- Two upright screens close the front and rear ends of a robot's wiring bay, so that fingers stay off the leads while pupils can still look in.
- Each stands between two horizontal plates whose facing surfaces are 27 mm apart.
- Both plates are 3 mm thick and have a slot 18.3 × 3.3 mm, centred on the robot's centre line, one above the other.
- The bay is 42 mm wide. Sensor sockets begin 24 mm each side of the centre line and must stay free.
- It carries no load: columns hold the plates apart.
- The upper plate is lowered over the screen last, by hand.
- 1,000 a year, for indoor use.

A screen that must be seen through and carries nothing can be a flat piece of 3 mm clear acrylic, laser-cut. It needs no screws, since the two slots hold it.

It is 46 wide. That overlaps the 42 mm bay by 2 on each side and stops 1 mm short of the sensor sockets. The body is 26.7 high in the 27 mm gap, so the columns set the deck's height and the screen is never squeezed.

An 18 mm wide tab at the top and bottom enters the slots with 0.3 mm of play in length and thickness. Each tab is 3 long, as thick as its plate. The tab ends have 0.5 mm chamfers, which help when the upper plate comes down over both screens at once. Top and bottom are alike, so it can't be fitted upside down.

The part in FreeCAD (millimetres):

```python
"""Wall."""

import FreeCAD as App
import Part
from FreeCAD import Vector

SHEET = 3
TAB_PLAY = 0.3
TAB_LEAD = 0.5
STANDOFF_L = 27
WALL_HALF, WALL_TAB_HALF = 23, 9


def tabbed_wall(half, height, tab_half):
    """A wall that stands on y = 0, with a tab below, and one above."""
    right = [
        (tab_half - TAB_LEAD, -SHEET),
        (tab_half, -SHEET + TAB_LEAD),
        (tab_half, 0),
        (half, 0),
        (half, height),
        (tab_half, height),
        (tab_half, height + SHEET - TAB_LEAD),
        (tab_half - TAB_LEAD, height + SHEET),
    ]
    left = [(-x, y) for x, y in reversed(right)]
    points = [Vector(x, y, 0) for x, y in right + left]
    return Part.Face(Part.makePolygon(points + points[:1]))


result = tabbed_wall(WALL_HALF, STANDOFF_L - TAB_PLAY, WALL_TAB_HALF).extrude(Vector(0, 0, SHEET))
Part.show(result)
```
